Each slot of a servo motor's stator needs insulation between the copper and the steel. The drive's link is 600 V, and the winding may reach 155 °C.

The core is 80 mm long with 18 slots. Measured from the motor's axis, a slot starts behind the tooth tips at radius 41.3, where it is 8 mm wide. It widens to 10 mm at radius 47, and ends in a round floor of 5.07 mm radius that reaches 53. The winding needs 47 mm² of the slot's 101. A U-shaped wedge closes the slot after winding; its legs reach 3.2 mm up the slot, inside your part. The coil heads begin to turn 3.5 mm beyond each end of the core.

The part goes in from the end before winding, and resin fixes it later. Yearly need: 90,000.

The liner is one piece of polyester laminate, 0.3 mm thick, cut flat on a steel-rule die and bent hot over a round form. One bent sheet leaves no seam at the floor, where the wires press hardest.

It follows the slot's walls and takes little of the 101 mm², so the 47 mm² of wire still goes in easily. Its legs reach to 0.05 mm from the tooth tips. The wedge's legs then lap them by about 3 mm, and no straight path is left from copper to steel.

The length is 86 mm, so 3 mm stands out at each end. That lengthens the path over the core's sharp end, and it still stops 0.5 mm short of where the coil heads turn.

The model, in build123d:

```python
"""Slot liner. Its legs reach the tooth tips."""

from math import cos, radians, sin, tan
from build123d import *

sheet_t, sheets = 0.5, 160
core_l = sheet_t * sheets
slots = 18
stator = dict(d=130, shrink=0.24, bore=80, tooth=6.5, mouth=3, neck=41.3, floor=53, notch_w=4, notch_r=63, lining=0.3,
              bundle_in=45, heads=[(53.5, 12), (53.5, 12), (45, 6)], head_out=61, head_gap=3.5, tier_gap=0.3, link=1.2, length=core_l)
liner_l, liner_from = core_l + 6, stator["neck"] + 0.05
slot_flare = radians(180 / slots)


def slot_half_width(core, r, inset=0):
    """Half the width of a slot between parallel-sided teeth."""
    return r * tan(slot_flare) - (core["tooth"] / 2 + inset) / cos(slot_flare)


def slot_floor_r(core):
    """The radius of the round floor that runs into both teeth."""
    return (core["floor"] * sin(slot_flare) - core["tooth"] / 2) / (1 + sin(slot_flare))


def slot_filling(core, inset, start):
    """What lies in a slot on the x axis from radius start outward, inset from its walls."""
    r = slot_floor_r(core) - inset
    x, y, near = core["floor"] - inset - r * (1 + sin(slot_flare)), r * cos(slot_flare), slot_half_width(core, start, inset)
    with BuildSketch() as sketch:
        with BuildLine():
            Polyline((x, y), (start, near), (start, -near), (x, -y))
            ThreePointArc((x, -y), (core["floor"] - inset, 0), (x, y))
        make_face()
    return sketch.sketch


with BuildPart() as liner:
    with BuildSketch():
        add(slot_filling(stator, 0, liner_from))
        add(slot_filling(stator, stator["lining"], liner_from - 1), mode=Mode.SUBTRACT)
    extrude(amount=liner_l / 2, both=True)

result = liner.part
```
